Datum: middle of the door's front face; x right, y up, z outward. Sizes in mm.

- Job: closes one bay of a machine's electrical base and carries its ventilation unit. Indoors, opened by hand; 360 a year.
- Opening: seams at x = ±335, a sill at y = -342.5, a rail at y = +343.5. Neighbouring doors or covers begin about 2 beyond each seam.
- Hinge: a 7.94 rod on the axis x = -323, z = -10, welded to the door and turning in sill and rail. It carries the door through at least 95°.
- Closing: a magnetic strip at y = 310.5 to 330.5 has its face at z = -42.
- Ventilation: a snap-in unit of up to 1.8 kg, centred at (0, -12.5), needs a 224 square cut-out in thin sheet.
- Handle: a flush one, 32 x 140, needing a 24 x 112 cut-out.
- Security: no lock of its own. The door to the right has a key lock, and a flange at x = 337 that reaches back to z = -42. While that door is shut, this one must stay shut. The space behind the flange is free from y = -210 to +280.

The door must be magnetic, stiff and thin enough for a snap-in unit, so I fold it from 1.52 mm DC01 sheet, laser-cut and powder coated. The pan is 666 x 681 mm, which leaves 4 mm between doors.

Three flanges are 20 mm deep. The one beside the handle is 42 mm, so its steel edge meets the magnetic strip directly. The hinge rod passes through holes in the top and bottom flanges, and is welded there before the door is coated. These holes are 8.2 mm: at 7.94 mm, the rod's own size, they would leave no clearance for the laser's tolerance or for lining up two holes 681 mm apart, and the rod might not go in. The gap of 0.13 mm all round is small enough to weld across.

The bends are tight, 0.8 mm inside, or 2.3 mm outside. As the door swings, its hinge edge then moves 3.2 mm toward the next door; a sharp corner would move 4.1 mm and touch.

A hook 60 mm high, at mid-height, replaces a second lock. It reaches 16 mm past this door's edge, behind the neighbour's flange with 3 mm of play. Pulling this door brings the hook against that flange until the neighbour is opened.

The handle's cut-out is centred 48 mm from the free edge, level with the ventilation unit.

The model, in CadQuery:

```python
"""Vented cabin door."""

import cadquery as cq

T16 = 1.52
SETBACK = 45  # from the skin to the frame
DOOR_T, DOOR_R, DOOR_DEPTH, DOOR_GAP, PIVOT = T16, 0.8, 20, 4, 10
LOWER_DOOR = (124, 805)
ROD_HOLE_D = 8.2  # the rod is 7.938
MAGNET_T = 3
GRILLE_CUT = 224
GRILLE_Z = 452
HANDLE_CUT = (24, 112)
HANDLE_INSET = 48
DOOR_HOOK = (16, 60)

width = 670
t, w, h = DOOR_T, (width - DOOR_GAP) / 2, (LOWER_DOOR[1] - LOWER_DOOR[0]) / 2
outer = DOOR_R + t
handle_x = w - HANDLE_INSET
handle_drop = GRILLE_Z - sum(LOWER_DOOR) / 2


def channel(plane, half, left, right, length):
    """A sheet with a flange folded down on two sides."""
    return (
        cq.Workplane(plane)
        .workplane(offset=-length / 2)
        .moveTo(half, -right)
        .lineTo(half, -outer)
        .tangentArcPoint((half - outer, 0), relative=False)
        .lineTo(-half + outer, 0)
        .tangentArcPoint((-half, -outer), relative=False)
        .lineTo(-half, -left)
        .lineTo(-half + t, -left)
        .lineTo(-half + t, -outer)
        .tangentArcPoint((-half + outer, -t), relative=False)
        .lineTo(half - outer, -t)
        .tangentArcPoint((half - t, -outer), relative=False)
        .lineTo(half - t, -right)
        .close()
        .extrude(length)
    )


# A door folded on four sides. The flange beside the handle is deeper, and shuts against the magnet strip.
sides = channel("XZ", w, DOOR_DEPTH, SETBACK - MAGNET_T, 2 * h - 4 * t - 1)
ends = channel("YZ", h, DOOR_DEPTH, DOOR_DEPTH, 2 * w - 4 * t - 1)

hook = (
    cq.Workplane("XZ")
    .workplane(offset=-DOOR_HOOK[1] / 2)
    .moveTo(w + DOOR_HOOK[0], -SETBACK)
    .lineTo(w + DOOR_R, -SETBACK)
    .tangentArcPoint((w, -SETBACK + DOOR_R), relative=False)
    .lineTo(w, -DOOR_DEPTH)
    .lineTo(w - t, -DOOR_DEPTH)
    .lineTo(w - t, -SETBACK + DOOR_R)
    .tangentArcPoint((w + DOOR_R, -SETBACK - t), relative=False)
    .lineTo(w + DOOR_HOOK[0], -SETBACK - t)
    .close()
    .extrude(DOOR_HOOK[1])
)

handle_cut = cq.Workplane("XY").center(handle_x, handle_drop).rect(*HANDLE_CUT).extrude(-t)
grille_cut = cq.Workplane("XY").center(0, handle_drop).rect(GRILLE_CUT, GRILLE_CUT).extrude(-t)

# for the pivot rod
rod = (
    cq.Workplane("XZ")
    .workplane(offset=-h)
    .center(-(w - PIVOT), -PIVOT)
    .circle(ROD_HOLE_D / 2)
    .extrude(2 * h)
)

result = sides.union(ends).union(hook).cut(handle_cut).cut(grille_cut).cut(rod)
```
